An equipment plate is held off the back wall of a steel cabinet at its four corners. This part sets the distance at each corner.
- The plate's rear face must stand 18.5 mm in front of the wall.
- An M6 stud, steel 4.8, is welded to the wall and passes through the part. Its weld flange is 7.5 mm across and 1 mm high.
- The plate is 2 mm steel with an 8 mm hole for the stud. Its nearest edges lie 10 mm from the stud's axis.
- The plate stands upright and carries the equipment. The whole cabinet weighs 36 kg, so the plate's load is less.
- A nut with a 14.2 mm flange clamps the plate from the front. The clamp force can't exceed what makes the stud yield: 20.1 mm² × 320 MPa = 6.4 kN.
- Dry inside the cabinet, but damp air can condense.
- 8,000 a year, four to a cabinet.

The nut squeezes the part along the stud. The plate's weight pulls across it: shared by four corners, that is under 36 × 9.81 / 4 = 88 N each. At a friction of 0.15, a clamp force of 590 N holds it, less than a tenth of what the stud can give. So a plain length of tube is enough. It is sawn from S235 tube to 18.5 mm, tumbled to take off the burrs and zinc plated against condensation.

The 8 mm bore slips over the 7.5 mm weld flange, so the end sits on the wall and not on the flange, which would push the plate 1 mm forward.

The outside is 14 mm, nearly the same as the nut's flange. The clamp force therefore passes straight through the plate into the tube and doesn't dish the sheet. It also stays 3 mm inside the plate's edges.

The ring has π/4 × (14² − 8²) = 104 mm² of steel. At the stud's yield load it carries 6,400 / 104 = 62 MPa, about a quarter of what S235 takes.

The part in OpenSCAD (millimetres):

```openscad
// Plate spacer.

$fn = 96;

BODY_D = 220;
SHEET = 1.5;  // the back wall's thickness
PLATE_Y = 198;
PLATE_T = 2;
BACK_LEVEL = PLATE_Y - BODY_D + SHEET;  // the back wall's inner face
SPACER_D = 14;
SPACER_BORE = 8;
SPACER_L = -BACK_LEVEL - PLATE_T;
eps = 0.01;

difference() {
    cylinder(d = SPACER_D, h = SPACER_L);
    translate([0, 0, -eps])
        cylinder(d = SPACER_BORE, h = SPACER_L + 2 * eps);
}
```
